- The pin is the ankle joint of a small walking toy: a foot's ankle box swings on it inside a hollow leg.
- Datum: middle of the leg's width.
- Leg: two sheet walls, 0.4 mm thick, outer faces at ±6.7 mm, with 2.1 mm holes.
- Ankle box: two 0.4 mm walls, outer faces at ±5.65 mm, with 2.2 mm holes.
- The pin goes in from the side after leg and ankle are together, and must not work out.
- Up to 3 mm is free beyond each leg wall.
- Load: the toy's whole weight, 1.7 N. Motion: 10° each way, about once a second.
- Its ends stay in view. The leg is already painted.
- 100 a year.

With 1.7 N shared by two walls about 1 mm from their supports, the 2 mm that the holes call for is far more than strength needs. What matters is keeping the pin in without a head, a clip or heat near the paint.

So it is plain C10C wire, soft enough to flatten cold. It is cut to length, pushed through, and then pinched at both ends. Each flat is 3.4 mm wide, well over the 2.1 mm hole, and 1.8 mm long, inside the 3 mm allowed. Its thickness of 0.92 mm follows from the wire's own section: 3.14/3.4.

The round part between the flats is 13.4 mm long, equal to the leg's outside width. The jaws close across the wire outside the leg, so pinching puts no end load on the thin walls. The flats' tips are rounded.

The part in FreeCAD (millimetres):

```python
"""Ankle pin."""

import math
import FreeCAD as App
import Part
from FreeCAD import Vector

LEG_W = 13.4
WIRE = 2
PIN_FLAT_W, PIN_FLAT_L = 3.4, 1.8
d = WIRE
grip = LEG_W
width = PIN_FLAT_W
length = PIN_FLAT_L
thickness = math.pi * d**2 / 4 / width

pin = Part.makeCylinder(d / 2, grip, Vector(0, 0, -grip / 2))
flats = [
    Part.makeBox(thickness, width, length, Vector(-thickness / 2, -width / 2, z))
    for z in (grip / 2, -grip / 2 - length)
]
pin = pin.multiFuse(flats).removeSplitter()

# outer corners of the flats
corners = [
    e for e in pin.Edges
    if abs(e.CenterOfMass.y) > width / 2 - 0.01
    and abs(e.CenterOfMass.z) > grip / 2 + length - 0.01
]
result = pin.makeFillet(length / 3, corners)
Part.show(result)
```
